A drone lands on four upright carbon legs, 8 mm in diameter, whose sawn ends stop 10 mm above the ground. Each leg needs a foot that stays on in flight, grips hard floors and does not sink into soft ground. In a hard landing one foot takes 90 N upward, and it may also take 30 N sideways; it should give by 2 mm or more without letting the leg strike through. Expect sun, rain and -10 to 45 °C. Production is 600 feet a year.

Rubber gives grip and spring in one piece, and EPDM stands sun and rain. Its hardness is 45 Shore A, which the sum below shows to be soft enough.

The sole is 38 mm across. Above a 3.5 mm flange, a cone narrows from 25 to 17.5 mm at the top, 20 mm up. The leg is bonded into an 8.1 mm bore, 10 mm deep, with 5 to 7 mm of rubber round it.

A solid block under the leg would give little. The underside is therefore hollow, 7 mm deep, leaving a 3 mm web below the leg's end. The load then passes through two springs in a row. At 45 Shore A the rubber's modulus is about 2 MPa, and 0.67 MPa in shear. Round the 10 mm bore, shear carries the load out to a radius of about 8 mm: 2π × 0.67 × 10 / ln(8 / 4.05) = 62 N/mm. Below the leg's end, the cone's wall is 10 mm high and about 330 mm² in section: 2 × 330 / 10 = 66 N/mm. Together they make about 32 N/mm, an estimate still to be tested.

At 90 N that is 2.8 mm, more than the 2 mm asked for and well short of the 7 mm available. Rubber of 60 Shore A, with a modulus of about 3.6 MPa, would make the same shape a spring of about 57 N/mm. It would give only 1.6 mm, and miss the 2 mm by 0.4 mm.

The hollow tapers from 19 to 11 mm and the outside narrows upward, so the foot leaves a simple two-plate mould parted at the sole.

The model, in FreeCAD:

```python
"""Foot."""

import FreeCAD as App
import Part
from FreeCAD import Vector

FOOT_D, FOOT_FLANGE, FOOT_CONE, FOOT_H = 38, 3.5, (25, 17.5), 20
FOOT_SOLE, FOOT_HOLLOW, FOOT_TRAVEL, FOOT_BORE = 10, (19, 11), 7, 8.1  # the cone gives under the leg

points = [(0, FOOT_TRAVEL), (FOOT_HOLLOW[1] / 2, FOOT_TRAVEL), (FOOT_HOLLOW[0] / 2, 0), (FOOT_D / 2, 0), (FOOT_D / 2, FOOT_FLANGE), (FOOT_CONE[0] / 2, FOOT_FLANGE),
          (FOOT_CONE[1] / 2, FOOT_H), (0, FOOT_H)]
outline = Part.makePolygon([Vector(x, 0, z) for x, z in points + points[:1]])

# EPDM of 45 Shore A
foot = Part.Face(outline).revolve(Vector(0, 0, 0), Vector(0, 0, 1), 360)
foot = foot.makeFillet(1.2, [e for e in foot.Edges if isinstance(e.Curve, Part.Circle) and e.CenterOfMass.z > 1])
foot = foot.cut(Part.makeCylinder(FOOT_BORE / 2, FOOT_H - FOOT_SOLE, Vector(0, 0, FOOT_SOLE)))
foot = foot.cut(Part.makeCone(FOOT_BORE / 2, FOOT_BORE / 2 + 0.5, 0.5, Vector(0, 0, FOOT_H - 0.5)))

result = foot
Part.show(result)
```
